A toy panda needs two ears, 200,000 pieces a year. Each points up and outward from the head, 51° from the vertical.

The head is a front and a back shell that meet in a plane through the ear's middle. At each ear they leave a slot 10.3 mm wide and 2.2 mm thick, half in each shell, through a wall of about 2 mm. The datum is the slot's centre on the head's outside. To either side along the seam, the head falls away by 0.2 mm at 3.5 mm, 0.7 at 7 and 2.3 at 12.5. Behind the wall there is 4 mm of free depth, as far as a screw post near the slot's upper end. The ear goes in while the head is open.

Children will pull on the ears and lift the robot by them; it weighs up to 1 kg. One piece should serve both sides.

Since the head closes round the ear, the shells can hold it without screw or cement. A tab 10 mm wide and 2 mm thick lies in the slot. Inside the head it flares to 13 mm, wider than the 10.3 mm slot, so the ear can't be pulled out while the head is shut.

The underside follows the head's curve, so the ear sits down on the skull. The flare's shoulders lie close behind the wall, at -0.4 and -0.8 in the tab's outline, which leaves about 0.2 mm of lift; 0.8 mm further in, they would let the ear lift and tip by about 1 mm. A plain tab would also let the ear nod forward and back: it is 0.2 mm thinner than the slot, and over a wall of 2 mm that moves the ear's tip, 11 mm out, by about 1 mm each way. So each face of the tab has two crush ribs, 0.15 mm high and running out through the wall's whole thickness; with them the tab is 2.3 mm thick, 0.1 mm too thick for the slot, and the shells pinch them as they close. Above the skull the ear is about 21 mm wide and 8 mm thick, with 5 mm corner radii and bevelled edges at the back.

The front is cupped 4 mm deep, which makes it read as an ear and takes out plastic where it would be thickest. It is black ABS, moulded with the parting through its middle, so cup and back both draw straight. The shape is symmetrical about its own centre line, and so the same piece fits left and right.

The model, in CadQuery:

```python
"""Ear. Cupped toward the front; the tab is trapped in the head's seam.
Drawn in its place on the head, which faces -y with z up: the slot's centre on the head's outside is at x = 24.8, y = 0, z = 317.5."""

import math
import cadquery as cq


def both(half):
    """A symmetric outline from its right half; corners on the centre line stand once."""
    return [*half, *((-a, s) for a, s in half[::-1] if a)]


def rect(a0, a1, s0, s1):
    return [(a0, s0), (a1, s0), (a1, s1), (a0, s1)]


def contour(outline, h, inset=0.0, r=0, rounded=None):
    """The counterclockwise outline at the height h, drawn in by inset; r rounds the corners selected by rounded."""
    points = [complex(*p) for p in outline]
    corners = []
    for before, p, after in zip(points[-1:] + points[:-1], points, points[1:] + points[:1]):
        u, v = (p - before) / abs(p - before), (after - p) / abs(after - p)
        tip = p + 1j * inset * (u + v) / (1 + (u.conjugate() * v).real)
        corners.append((tip.real, tip.imag))
    sketch = cq.Sketch().polygon(corners + corners[:1])
    if r:
        sketch = sketch.vertices(rounded).fillet(r - inset).reset()
    return sketch.moved(cq.Location(cq.Vector(0, 0, h)))


def pad(plane, outline, *levels, r=0, rounded=None):
    """An outline lofted straight through levels (h, inset)."""
    sections = [contour(outline, h, inset, r, rounded) for h, inset in levels]
    return cq.Workplane(plane).placeSketch(*sections).loft(ruled=True)


EAR_AT, EAR_TILT, EAR_W, EAR_H, EAR_T, EAR_TAB = (23, 316), 51, 21, 13.5, 8, 10

# The ear's own frame: local y points out of the head, the normal to the front
tilt = math.radians(EAR_TILT)
front = cq.Plane(
    origin=(EAR_AT[0], 0, EAR_AT[1]),
    xDir=(math.cos(tilt), 0, -math.sin(tilt)),
    normal=(0, -1, 0),
)

outline = [(-EAR_W / 2 - 0.5, -3), (EAR_W / 2 + 0.5, -3), (EAR_W / 2 - 0.5, EAR_H), (-EAR_W / 2 + 0.5, EAR_H)]
skull = both([(EAR_W, -12), (12.5, 0.1), (7, 1.7), (3.5, 2.2), (0, 2.4)])
tab = both([(EAR_TAB / 2 + 1.5, -3.4), (EAR_TAB / 2 + 1.5, -0.8), (EAR_TAB / 2, -0.4), (EAR_TAB / 2, 4)])

ear = pad(
    front,
    outline,
    (-EAR_T / 2, 1.4),
    (-EAR_T / 2 + 1.4, 0.1),
    (0, 0),
    (EAR_T / 2 - 0.7, 0.1),
    (EAR_T / 2, 0.8),
    r=5,
    rounded=">Y",
)
ear = ear.cut(pad(front, skull, (-EAR_T, -0.2), (0, 0), (EAR_T, -0.2)))
cup = rect(-EAR_W / 2 + 3, EAR_W / 2 - 3, 4.6, EAR_H - 2.6)
ear = ear.cut(pad(front, cup, (0, 0), (EAR_T, -0.2 * EAR_T), r=2.5))
ear = ear.union(cq.Workplane(front).polyline(tab).close().extrude(1, both=True))

# Crush ribs, 0.15 high on the tab's faces: the head's shells pinch them as they close
for a in (-3, 3):
    rib = pad(front, rect(a - 0.3, a + 0.3, -0.6, 3), (0.9, 0), (1.15, 0.25))
    ear = ear.union(rib).union(rib.mirror("XZ"))

result = ear
```
